A hand-set tap switch under hot transformer oil has eighteen fixed terminals, 7,200 a year, in an insulating plate 8 mm thick. They stand in 6 mm holes on a 50 mm radius, neighbours within a phase 18° apart. Above the plate a metal roller, 16 in diameter and 12 high, runs on the plate's surface and is pressed sideways against two neighbours at about 12 N each; it must roll over them from one pair to the next. Below, each terminal takes one bared copper wire of 1.5 mm² that comes up from underneath and is soldered by hand. The current is 2.31 A, and 49 A for 2 s in a fault. The switch is only moved dead.

Each terminal is one piece of turned brass, so no joint lies between its head and the solder. It is silver plated, because the roller touches it along a line only and the surface must stay clean for years.

The head is 8 mm across. Neighbours stand 15.6 mm apart, which leaves 7.6 mm between heads for the roller to settle into. It is 14 high with a 1.5 mm rounded top, so the straight part reaches past the roller's 12 mm.

The shank is 6.05 mm, with a straight knurl, and is pressed into the 6 mm hole until the head's shoulder sits on the plate. The tail below is only 4.6 mm, so it drops through the hole first.

The tail ends in a solder cup, 1.8 mm in bore and 7 deep. Since it opens downward, solder would run out of it. A 1.2 mm cross hole, 5.5 mm above the mouth, lets the fitter feed it in from the side once the wire is in place.

The part in CadQuery (millimetres):

```python
"""Fixed contact. Head above the plate, knurled shank pressed into it, and a solder cup for the tap lead below."""

import cadquery as cq

DRILL_POINT = 0.3  # of the diameter, at 118 degrees
CONTACT_D = 8
CONTACT_H = 14
CONTACT_HOLE = 6
CONTACT_PRESS = 0.05
CONTACT_TAIL, CUP_D, CUP_BORE, CUP_L = 12, 4.6, 1.8, 7  # their solder cups, each for one bared wire of 1.5 mm2
FEED_D, FEED_H = 1.2, 5.5  # the cups open downward, so the solder is fed in through a cross hole
DECK_T = 8

end, shank = -DECK_T - CONTACT_TAIL, CONTACT_HOLE + CONTACT_PRESS

contact = (
    cq.Workplane("XY")
    .circle(shank / 2)
    .extrude(-DECK_T)
    .faces("<Z")
    .edges()
    .chamfer(0.4)
    .faces("<Z")
    .workplane()
    .circle(CUP_D / 2)
    .extrude(CONTACT_TAIL)
    .faces(">Z")
    .workplane()
    .circle(CONTACT_D / 2)
    .extrude(CONTACT_H)
    .faces(">Z")
    .edges()
    .fillet(1.5)
)

bore = (
    cq.Workplane("XZ")
    .polyline(
        [
            (0, end),
            (CUP_BORE / 2, end),
            (CUP_BORE / 2, end + CUP_L),
            (0, end + CUP_L + DRILL_POINT * CUP_BORE),
        ]
    )
    .close()
    .revolve(360, (0, 0, 0), (0, 1, 0))
)
feed = cq.Workplane("YZ", origin=(0, 0, end + FEED_H)).circle(FEED_D / 2).extrude(CUP_D, both=True)

result = contact.cut(bore).cut(feed)
```
